Buyers of a small camera drone see this trim ring first: it frames the lens in the nose.
- It is glued into a round pocket in the camera housing, 14.85 mm across and 1.3 mm deep, and should end flush.
- A boss in the middle of the pocket is 12.35 mm across at its foot and 0.7 mm high.
- It should look like bright metal and add next to no weight.
- No sharp edges, and nothing on its back that lifts it off the pocket's floor.
- Knocks on the nose: up to 30 N, straight back.
- Outdoor use; 50,000 a year.

Bright and light points to plated plastic rather than metal. ABS takes chrome plating well and moulds cleanly in a ring this thin.

The ring is 14.6 mm outside and 12.6 mm inside. That leaves about 0.12 mm all round in the pocket and over the boss, for the plating and the glue. At 1.3 mm it ends flush. A knock of 30 N spreads over 43 mm² of ring, less than 1 MPa.

The gate is the one awkward point. On the front its stub would show through the chrome, and on the rim it would foul the pocket. On the flat back it would hold the ring off its seat. So the back has a pocket 2 mm wide and 0.5 mm deep across the ring, and the stub stays inside it. Both front edges have a 0.15 mm chamfer, so that no sharp corner is left.

The part in CadQuery (millimetres):

```python
"""Lens bezel."""

import math
import cadquery as cq

BEZEL_D, BEZEL_BORE, BEZEL_H = 14.6, 12.6, 1.3
GATE_POCKET_W, GATE_POCKET_H = 2, 0.5  # in the bezel's back, so that the gate's stub doesn't lift it


def slope(degrees):
    return math.tan(math.radians(degrees))


def rib(at, size, root, tip, draft):
    """A rib or cored slot along z, of that size at its tip."""
    grown = [side + 2 * abs(tip - root) * slope(draft) for side in size]
    return (
        cq.Workplane("XY", origin=(*at, root))
        .rect(*grown)
        .workplane(offset=tip - root)
        .rect(*size)
        .loft(ruled=True)
    )


def make_lens_bezel():
    return (
        cq.Workplane("XY")
        .circle(BEZEL_D / 2)
        .circle(BEZEL_BORE / 2)
        .extrude(BEZEL_H)
        .faces(">Z")
        .edges()
        .chamfer(0.15)
        .cut(rib((BEZEL_BORE / 2, 0), (BEZEL_D - BEZEL_BORE + 1, GATE_POCKET_W), 0, GATE_POCKET_H, 10))
    )


result = make_lens_bezel()
```
